Lid for the battery box of an outdoor scanner. It comes off for each battery change, and the machine also runs upside down.

- Box: 84 x 122 mm outside, 8 mm corner radii, with M3 inserts at (±36, ±55.5) from its middle.
- Seal: foam, 1.5 mm free, on the box's rim. It has 6.2 mm holes round the screws and must end up 1 mm thick however hard the screws are turned.
- A 60 mm square foam pad on the underside holds the pack down with up to 180 N, centred at y = -12 mm.
- The seal may lose no more than 0.3 mm of its squeeze anywhere.
- Nothing sharp and no screw heads standing up; a carrying handle is close by.
- 20 a year.

Stiffness comes first, since the pad pushes up in the middle and the screws hold only the corners. I mill the lid from 6061, 5 mm thick. Treated as a beam 84 mm wide and 4 mm thick over 111 mm, it bows 180 x 111³ / (48 x 70,000 x 448) = 0.16 mm, inside the 0.3 mm allowed.

Four bosses, 6 mm in diameter and 1 mm high, stand on the underside round the screws. They pass through the seal's holes and meet the box, so the foam always ends at 1 mm.

The outline follows the box. The M3 holes are countersunk so the heads lie flush, and the top edge has a 1 mm chamfer for the hands. A panel of 62 x 76 mm is sunk 1 mm into the top; the 4 mm left there is the thickness used above.

The part in CadQuery (millimetres):

```python
"""Box lid."""

import cadquery as cq

GASKET_GAP = 1
BOSSES = {3: 6, 4: 7, 5: 8}
BOX_W = 84
BOX_L = 122
BOX_R = 8
BOX_LID = 5
BOX_LID_SCREWS = [(x, y) for x in (-36, 36) for y in (-55.5, 55.5)]
PACK_L = 76
PACK_Y = -12
THREADS = {3: (0.5, 2.5, 3.4), 4: (0.7, 3.3, 4.5), 5: (0.8, 4.2, 5.5), 6: (1, 5, 6.6), 8: (1.25, 6.8, 9)}


def sunk_hole(wp, m, depth):
    """For an ISO 10642 head."""
    return wp.cskHole(THREADS[m][2], 2 * 1.12 * m, 90, depth)


lid = (
    cq.Workplane("XY")
    .box(BOX_W, BOX_L, BOX_LID, centered=(True, True, False))
    .translate((0, 0, -BOX_LID))
    .edges("|Z")
    .fillet(BOX_R)
    .faces(">Z")
    .edges()
    .chamfer(1)
)

# sunk panel
panel = (
    cq.Workplane("XY")
    .box(BOX_W - 22, PACK_L, 1, centered=(True, True, False))
    .edges("|Z")
    .fillet(4)
    .translate((0, PACK_Y, -1))
)
lid = lid.cut(panel)

bosses = (
    cq.Workplane("XY")
    .workplane(offset=-BOX_LID)
    .pushPoints(BOX_LID_SCREWS)
    .circle(BOSSES[3] / 2)
    .extrude(-GASKET_GAP)
)
lid = lid.union(bosses)

screws = lid.faces(">Z").workplane(origin=(0, 0, 0)).pushPoints(BOX_LID_SCREWS)
lid = sunk_hole(screws, 3, BOX_LID + GASKET_GAP)

result = lid
```
